- Braces the front cross tube of a clamping jaw from the rear one. Two are used, 129 mm either side of the middle.
- Datum: x forward, z up, in the jaw's side view.
- Both tubes are 60 mm square, corner radius 12, set on their corners. Centres: rear (53, 783), front (333, 882).
- Worst load: 16.5 kN on the middle tooth. It twists the front tube with 5.3 kNm, which the ribs share with the arms at the tube's ends. Take half for the pair.
- Teeth are threaded along the front tube, so its front faces must stay free. They grip its lower rear face too, so they go on before the ribs.
- Logs and stones rub past.
- Yearly need: 1,000.

Tubes set on their corners offer a vee to each end of the rib. The rib laps both rear faces of the front tube and both front faces of the rear one, which gives long welds and leaves the front tube's front faces clear for the teeth.

It is 10 mm S355, laser cut, with its top arched to follow the jaw and its lower edge straight. In the middle it is about 74 mm deep. A quarter of the twist, 1.3 kNm, gives 1.3 × 10⁶ / (10 × 74²/6) ≈ 140 MPa.

The thin tips where the rib runs out on the tubes are worse off. They are the weak spot, and the first jaw needs a proof load. They are rounded to 1.5 mm.

The lower rear tip is on the side that the worst load pulls open, so the lower edge runs straight to the bottom of the rear tube's face and meets it at 23°. The rounding takes 7 of the 35 mm that lie flat on the tube and leaves about 28 mm to weld. A lower edge arched like the top, ending halfway up that face, would meet it at only 16°; the rounding would take 10 of 14 mm and leave under 4 mm.

Each seat is an open vee that bears on two faces of its tube, so the rib can be set against the front tube and the rear tube against the rib. The 1 mm by which the seats are larger than the tubes lies on the tubes' far sides, where there is no rib, so the welds have no play to take up.

CAD program (CadQuery, mm):

```python
"""Rib. Drawn flat: y here is the side view's z, and z runs across the plate."""

from math import cos, radians
import cadquery as cq

PLATE = 10
FIT_UP = 1  # a seat is this much larger than its tube, which lies against one side; the rest falls on the tube's far side, clear of the rib
TUBE = 60
TUBE_TURN = 45
SEAT_R = 11.5
REAR_TUBE, FRONT_TUBE = (53, 783), (333, 882)
TIP_R = 1.5
RIB_TOP = [(61, 815), (220, 891), (327, 917)]
RIB_UNDER = [(322, 853), (60, 749)]  # straight, and ends just inside the rear tube's outline, for a long weld


def corners(body, *points):
    upright = body.edges("|Z")
    return [upright.edges(cq.selectors.NearestToPointSelector((*p, 0))).val() for p in points]


def cut_tube_seat(body, centre, room=1):
    """The tube bears on two faces; the play lies in front of it (1) or behind it (-1)."""
    x, z = centre
    seat = (
        cq.Workplane("XY")
        .box(TUBE + FIT_UP, TUBE + FIT_UP, 2 * PLATE)
        .edges("|Z")
        .fillet(SEAT_R)
        .rotate((0, 0, 0), (0, 0, 1), TUBE_TURN)
        .translate((x + room * FIT_UP * cos(radians(TUBE_TURN)), z, 0))
    )
    return body.cut(seat)


rib = (
    cq.Workplane("XY")
    .moveTo(*RIB_TOP[0])
    .threePointArc(*RIB_TOP[1:])
    .lineTo(*RIB_UNDER[0])
    .lineTo(*RIB_UNDER[1])
    .close()
    .extrude(PLATE / 2, both=True)
)
rib = cut_tube_seat(rib, REAR_TUBE, room=-1)
rib = cut_tube_seat(rib, FRONT_TUBE)
rib = rib.newObject(corners(rib, *RIB_TOP[::2], *RIB_UNDER)).fillet(TIP_R)

result = rib
```
